A spring cylinder on a robot is closed at its rear by a 12 mm steel plate with a 90 mm hole in the middle, and this part shuts that hole against hands and dirt. Taking the plate's outer face as datum, four M10 threads lie on a 135 mm circle round the hole, and at the end of its stroke the moving rod comes to 7 mm inside the datum. The springs behind it push with up to 41 kN, which the plate takes if the rod should fail. Nothing limits the room outside. The plant is dusty and wet; 3,000 a year.

The rod leaves only 7 mm, so the inner face is flat and everything else stands outward. The disc is 170 mm across and 12 mm thick. It overlaps the hole by 40 mm all round and leaves 12 mm of metal outside the 11 mm screw holes. Four M10 screws mean that it comes off only with a tool.

A boss 98 mm across raises the middle to 22 mm. In normal running the cover carries no load.

Mild steel S235 is enough. I forge the blank and turn it from both ends: cut from a solid 170 mm slug, the ring round the boss would be 150 of 500 cm³ turned to chips. The screw holes are drilled in a jig, the outer rims are chamfered, and paint keeps off rust.

The model, in build123d:

```python
"""Safety cover."""

import math
from collections import namedtuple
from build123d import *

Screws = namedtuple("Screws", "size length up spots seat")  # heads bear on the level `seat` and look along `up`
Bore = namedtuple("Bore", "up spots d top floor cored fit", defaults=(0, True))  # a fit has a lead-in and a finish cut
Holes = namedtuple("Holes", "up spots d top depth kind slant", defaults=("drill", Location()))  # drill, blind (drill), tap, fine (tap), ream or spot (face); slanted ones have a frame of their own
BackFace = namedtuple("BackFace", "up spot d level through fit", defaults=(False,))  # cut from behind, through a bore
Gap = namedtuple("Gap", "up spot d top floor through")  # the two inner faces of a fork, cut through its bore
Tick = namedtuple("Tick", "up start end level")  # an engraved zero mark


def ring(count, circle, start=0, at=(0, 0)):
    """Spots evenly spaced on a pitch circle."""
    return [polar(circle / 2, start + 360 * k / count, at) for k in range(count)]


def polar(r, angle, at=(0, 0)):
    return at[0] + r * math.cos(math.radians(angle)), at[1] + r * math.sin(math.radians(angle))


def heading(a, b):
    return math.degrees(math.atan2(b[1] - a[1], b[0] - a[0]))


PITCH = {3: 0.5, 4: 0.7, 5: 0.8, 6: 1, 8: 1.25, 10: 1.5, 12: 1.75, 16: 2, 27: 2, 100: 2}  # M27 and M100 are fine threads
CLEARANCE = {3: 3.4, 4: 4.5, 5: 5.5, 6: 6.6, 8: 9, 10: 11, 12: 13.5, 16: 17.5}
LEAD_IN = 0.6
DRILL_POINT = 140
TICK_DEPTH = 1
PLUG_PITCH = 1.5
BALANCER_REAR = -172
END_COVER = 12
SAFETY_COVER_D, SAFETY_COVER = 170, 12
SAFETY_COVER_SCREWS = Screws(10, 25, "-X", ring(4, 135, 45), BALANCER_REAR - END_COVER - SAFETY_COVER)
ADD = Mode.ADD
CUT = Mode.SUBTRACT
PLANES = {"X": Plane.YZ, "Y": Plane.XZ, "Z": Plane.XY}
AXES = {"X": Vector(1, 0, 0), "Y": Vector(0, 1, 0), "Z": Vector(0, 0, 1)}
CENTRE = [(0, 0)]


def sign(up):
    return -1 if up[0] == "-" else 1


def point(axis, spot, level):
    return PLANES[axis[-1]].from_local_coords(spot) + AXES[axis[-1]] * level


def seat(up, spot=(0, 0), level=0, turn=0):
    """A place whose Z looks along `up`, and whose X lies `turn` degrees from the spot's first coordinate toward its second."""
    return Plane(point(up, spot, level), point(up, polar(1, turn), 0), AXES[up[-1]] * sign(up)).location


def outline(corners, grow=0):
    """A polygon whose corners may have a radius, grown all round by `grow`."""
    with BuildSketch() as sketch:
        spots = [corner[:2] for corner in corners]
        clockwise = sum(a[0] * b[1] - a[1] * b[0] for a, b in zip(spots, spots[1:] + spots[:1])) < 0
        Polygon(*(spots[::-1] if clockwise else spots), align=None)
        for u, v, radius in (corner for corner in corners if len(corner) > 2):
            fillet(sketch.vertices().sort_by_distance((u, v, 0))[0], radius)
        if grow:
            offset(amount=grow)
    return sketch.sketch


def hull(circles, grow=0):
    """The outline of a belt led anticlockwise round the circles; a negative radius bends it inward."""
    circles = [(u, v, r + grow) for u, v, r in circles]
    pairs = list(zip(circles, circles[1:] + circles[:1]))
    normals = [heading(a, b) - math.degrees(math.acos((a[2] - b[2]) / math.dist(a[:2], b[:2]))) for a, b in pairs]
    with BuildSketch() as sketch:
        with BuildLine():
            for (a, b), normal, following in zip(pairs, normals, normals[1:] + normals[:1]):
                wrap = (following - normal) % 360 - 360 * (b[2] < 0)
                Line(polar(a[2], normal, a), polar(b[2], normal, b))
                ThreePointArc(*(polar(b[2], normal + wrap * share, b) for share in (0, 0.5, 1)))
        make_face()
    return sketch.sketch


def circles(spots, d):
    with BuildSketch() as sketch:
        with Locations(*spots):
            Circle(d / 2)
    return sketch.sketch


def laid(axis, sketch, level):
    return Pos(AXES[axis[-1]] * level) * PLANES[axis[-1]].location * sketch


def prism(axis, sketch, start, end, mode=ADD):
    """Extrudes a sketch from one level to another."""
    return extrude(laid(axis, sketch, min(start, end)), abs(end - start), dir=AXES[axis[-1]], mode=mode)


def turned(axis, profile, spots=CENTRE, mode=ADD, slant=Location()):
    """Revolves a profile about the axis through each spot."""
    with BuildPart() as body:
        revolve(Plane.XZ * outline(profile), Axis.Z)
    add([slant * seat(axis[-1], spot) * body.part for spot in spots], mode=mode)


def dome(axis, circles, steps, mode=ADD, ruled=False):
    """Lofts a hull through steps (level, inset)."""
    loft([laid(axis, hull(circles, -inset), level) for level, inset in steps], ruled=ruled, mode=mode)


def thread_pitch(holes):
    return PLUG_PITCH if holes.kind == "fine" else PITCH[holes.d]


def pilot_drill(holes):
    """Diameter and full depth of the drill that opens these holes."""
    if holes.kind in ("tap", "fine"):
        return round(holes.d - thread_pitch(holes), 1), holes.depth + 2 * thread_pitch(holes)
    if holes.kind == "ream":
        return holes.d - 0.2, holes.depth + 1
    return holes.d, holes.depth


def machine(cuts):
    """Takes a list of cuts out of the piece."""
    for cut in cuts:
        down = -sign(cut.up)
        if isinstance(cut, Bore):
            r, lead = cut.d / 2, LEAD_IN * cut.fit
            mouth = [(r + lead, cut.top), (r, cut.top + down * lead)] if lead else [(r, cut.top)]
            turned(cut.up, [(0, cut.top), *mouth, (r, cut.floor), (0, cut.floor)], cut.spots, CUT)
        elif isinstance(cut, Holes):
            d, depth = pilot_drill(cut)
            tip = 0 if cut.kind == "spot" else d / 2 / math.tan(math.radians(DRILL_POINT / 2))
            wall = [(cut.d / 2, 0), (cut.d / 2, cut.depth)] + [(d / 2, cut.depth), (d / 2, depth)] * (d < cut.d)
            turned(cut.up, [(r, cut.top + down * deep) for r, deep in [(0, 0), *wall, (0, depth + tip)]], cut.spots, CUT, cut.slant)
        elif isinstance(cut, BackFace):
            prism(cut.up, circles([cut.spot], cut.d), cut.level, cut.level + down * 3, CUT)
            if cut.fit:
                r, inside = cut.through / 2, cut.level - down * LEAD_IN
                turned(cut.up, [(0, cut.level), (r + LEAD_IN, cut.level), (r, inside), (0, inside)], [cut.spot], CUT)
        elif isinstance(cut, Gap):
            prism(cut.up, circles([cut.spot], cut.d), cut.top, cut.floor, CUT)
        elif isinstance(cut, Tick):
            deep = 0.95 * TICK_DEPTH
            dome(cut.up, [(*cut.start, TICK_DEPTH), (*cut.end, TICK_DEPTH)], [(cut.level - down, -1), (cut.level + down * deep, deep)], CUT, ruled=True)


def bolt_circle(screws, top, bottom):
    return Holes("+Z", screws.spots, CLEARANCE[screws.size], top, top - bottom + 1)


SAFETY_COVER_PROFILE = [(0, 0), (SAFETY_COVER_D / 2, 0), (SAFETY_COVER_D / 2, SAFETY_COVER - 1.5), (SAFETY_COVER_D / 2 - 1.5, SAFETY_COVER), (49, SAFETY_COVER), (49, SAFETY_COVER + 8), (47, SAFETY_COVER + 10), (0, SAFETY_COVER + 10)]
SAFETY_COVER_HOLES = [bolt_circle(SAFETY_COVER_SCREWS, SAFETY_COVER, 0)]
profile = SAFETY_COVER_PROFILE
holes = SAFETY_COVER_HOLES

with BuildPart() as piece:
    revolve(Plane.XZ * outline(profile), Axis.Z)
    machine(holes)

result = piece.part
```
